We need the post that carries one end of a small robot's tilting launcher; 4,000 a year. Datum: centre of the foot, with heights from there.

- Foot: two M4 screws from below, 16 mm apart fore and aft, with a 4 mm pin between them. Their line lies 6 mm inward of the post's outer face.
- Pivot: a bush with an 8.08 mm seat, 98 mm up on the centreline.
- Cross beam: one M4 screw, 58 mm up and 6 mm inward of the outer face, on a front face 15 mm ahead of centre.
- Controller arm: flat on the outer face, two M4 screws 16 mm apart, 122 mm up.

The launcher's end turns about the pivot on a 13 mm radius and comes within 7.5 mm of the outer face. The pivot pushes 36 N fore and aft while the cross beam pulls back 37 N. Pupils reuse the post on an 8 mm grid. Indoor use.

The launcher's end has to turn inside the post, so it is a channel open inward. With 1.5 mm sheet and 30 mm outside width, 13.5 mm stays free each side of the pivot, against the 13 mm radius.

It is laser cut and bent from 5052-H32, which takes an inside radius of one thickness. The end flanges are 23 mm wide and the long ones stop 3.5 mm short, so the bends don't meet at the corners.

At 132 mm long it has eight rows of slots at 16 mm pitch, starting 10 mm from the foot, with 8 mm holes between them. That puts holes at 58, 98 and 122 mm. The slots run round the bends, so one cut serves web and flange.

The foot sees about 1.4 N m. At a slotted section the modulus is about 90 mm³, which gives 16 MPa, far below yield.

The model, in CadQuery:

```python
"""Upright, lying along x: the foot is at x = -66, so a height in the brief is x + 66. The outer face lies on z = 0, and the channel opens toward +z."""

import cadquery as cq

GRID = 8
HOLE = 4.2  # for M4
BIG_HOLE = 8
CHANNEL_W, CHANNEL_H, CHANNEL_T = 30, 10, 1.5
CHANNEL_DROP = 6  # from the web's outside to the holes in the flanges
CHANNEL_END_W, CHANNEL_RELIEF = 23, 3.5
UPRIGHT_L = 132
SLOT_PITCH, SLOT_EDGE = 16, 10
BORE = 4


def u_section(plane, width, height, t):
    """A bent U that stands on y = 0."""
    return (
        cq.Workplane(plane)
        .moveTo(0, 0)
        .lineTo(width / 2 - 2 * t, 0)
        .tangentArcPoint((width / 2, 2 * t), relative=False)
        .lineTo(width / 2, height)
        .lineTo(width / 2 - t, height)
        .lineTo(width / 2 - t, 2 * t)
        .tangentArcPoint((width / 2 - 2 * t, t), relative=False)
        .lineTo(0, t)
        .mirrorY()
    )


def slot_count(length):
    return round((length - 2 * SLOT_EDGE) / SLOT_PITCH) + 1


length = UPRIGHT_L

slots = slot_count(length)
channel = u_section("YZ", CHANNEL_W, CHANNEL_H, CHANNEL_T).extrude(length / 2 - CHANNEL_RELIEF, both=True)
ends = u_section("XZ", length, CHANNEL_H, CHANNEL_T).extrude(CHANNEL_END_W / 2, both=True)

big_holes = cq.Workplane("XY").rarray(SLOT_PITCH, 1, slots - 1, 1).circle(BIG_HOLE / 2).extrude(CHANNEL_T)
web_holes = cq.Workplane("XY").rarray(SLOT_PITCH, 2 * GRID, slots, 2).circle(HOLE / 2).extrude(CHANNEL_T)
edge_slots = cq.Workplane("XY").rarray(SLOT_PITCH, 3 * GRID, slots, 2).rect(HOLE, GRID).extrude(CHANNEL_DROP)
flange_holes = (
    cq.Workplane("XZ", origin=(0, 0, CHANNEL_DROP))
    .rarray(SLOT_PITCH, 1, slots, 1)
    .circle(HOLE / 2)
    .extrude(CHANNEL_W, both=True)
)
end_bore = cq.Workplane("YZ", origin=(0, 0, CHANNEL_DROP)).circle(BORE / 2).extrude(length, both=True)
end_holes = (
    cq.Workplane("YZ", origin=(0, 0, CHANNEL_DROP))
    .rarray(2 * GRID, 1, 2, 1)
    .circle(HOLE / 2)
    .extrude(length, both=True)
)

result = (
    channel.union(ends)
    .cut(big_holes)
    .cut(web_holes)
    .cut(edge_slots)
    .cut(flange_holes)
    .cut(end_bore)
    .cut(end_holes)
)
```
